- The top of a low stand on which two crates catch finished parts.
- Frame below: welded 25 mm square tube, 610 x 760 mm outside, with a tube along every edge. The top is joined to it for good.
- Crates: 600 x 350 mm, side by side, each lying across the 610 mm width. Allow 20 kg in each.
- Crates are slid on and off by hand, many times a shift.
- Finished height 450 mm; the frame leaves 2 mm for the top.
- 20 a year.

A crate 600 mm long reaches over the tubes on both sides, with about 20 mm of bearing at each end. The tubes therefore carry the crate's ends, but not all of the 20 kg: its plastic floor settles on the top, and while it is slid on, its leading end crosses the open middle with up to half the weight, about 100 N. A 2 mm sheet of S235 bears that and welds straight to the legs. The leading end bends it by up to 3 mm. With all 40 kg of both crates spread over the 560 x 710 mm between the tubes, it would sag by about 4 mm at about 30 MPa, against a yield point of 235 MPa, so it springs back.

The outline matches the frame, 610 x 760 mm, so no edge sticks out to catch a crate or a shin. The corners have 3 mm radii, and all cut edges are broken by 0.3 mm, as hands pass over them constantly.

It is one laser-cut blank without bends or holes. Sheet and frame are powder coated together after welding, which also covers the joints.

The model, in CadQuery:

```python
"""Stand top."""

import cadquery as cq

EDGE_BREAK = 0.3  # on cut edges that a hand meets
STAND_PLAN = (610, 760)

top = (
    cq.Workplane("XY")
    .box(*STAND_PLAN, 2, centered=(True, True, False))
    .edges("|Z")
    .fillet(3)
    .faces("<Z or >Z")
    .edges()
    .chamfer(EDGE_BREAK)
)

result = top
```
